This is the hinge pin on which a pallet wrapper's mast folds down for transport, by hand and perhaps twice a week. It passes through two fixed cheeks, each 4.8 mm thick with a 16.2 mm hole and 205.4 apart over their outer faces, and through two hinge ears just inside them, each 6.4 thick with a 16.3 hole and 1.5 mm from its cheek. When the folded mast rests on its stops, the pin carries up to 10 kN, shared by the two sides; it must come out for repair with ordinary tools, sideways over the shut hood, whose edges pass 9 mm outside each cheek as it opens, and 500 are made each year for use indoors.

With 5 kN at each side, the force steps from cheek to ear over 7 mm, middle to middle. The M8 thread in each end runs in past the ear, so what bears the load there is a 16 mm pin with an 8 mm bore. It bends at 5,000 × 7.05 / 377 = 94 MPa and shears at 5,000 / 151 = 33 MPa. Free-cutting bright bar stands that easily, and its drawn surface fits the holes as it comes, so only the ends are machined.

I make it 205.4 mm long, flush with both cheeks. A headed pin would need thicker bar turned down along its whole length. Instead both ends are tapped M8, 19 mm deep, and a screw with a wide washer at each end keeps the pin in and stands out by 6.4 mm. With one screw and its washer out, the pin can be driven from that end or pulled by the screw at the other.

The ends have a small chamfer to find the four holes in turn. Zinc plating keeps the pin from rusting into the cheeks. The fit leaves 0.2 to 0.3 mm, enough for slow hand folding without a bush.

The model, in OpenSCAD:

```openscad
// Fold pin.

$fn = 96;
eps = 0.01;

T5 = 4.76;
T8 = 7.94;
PITCH = 1.25;
TAP_DRILL = 6.8;
MAST_HALF = 90;
FOLD_PIN_D = 16;
CHEEK_IN = MAST_HALF + T8;  // a cheek's inner face, 7.9 clear of the mast's side
CHEEK_Y = CHEEK_IN + T5;

d = FOLD_PIN_D;
length = 2 * CHEEK_Y;
thread = 8;
depth = 19;
edge = 0.5;

// The turned pin; outer corners get a lead-in.
module pin() {
    rotate_extrude()
        polygon([
            [0, 0],
            [d / 2 - edge, 0],
            [d / 2, edge],
            [d / 2, length - edge],
            [d / 2 - edge, length],
            [0, length]
        ]);
}

// A blind thread, running down from the origin.
module tapped(d, depth) {
    core = TAP_DRILL / 2;
    drilled = depth + 3 * PITCH;
    rotate_extrude()
        polygon([
            [0, eps],
            [d / 2, eps],
            [d / 2, -depth],
            [core, -depth],
            [core, -drilled],
            [0, -drilled - core / tan(59)]
        ]);
}

difference() {
    pin();
    rotate([180, 0, 0]) tapped(thread, depth);
    translate([0, 0, length]) tapped(thread, depth);
}
```
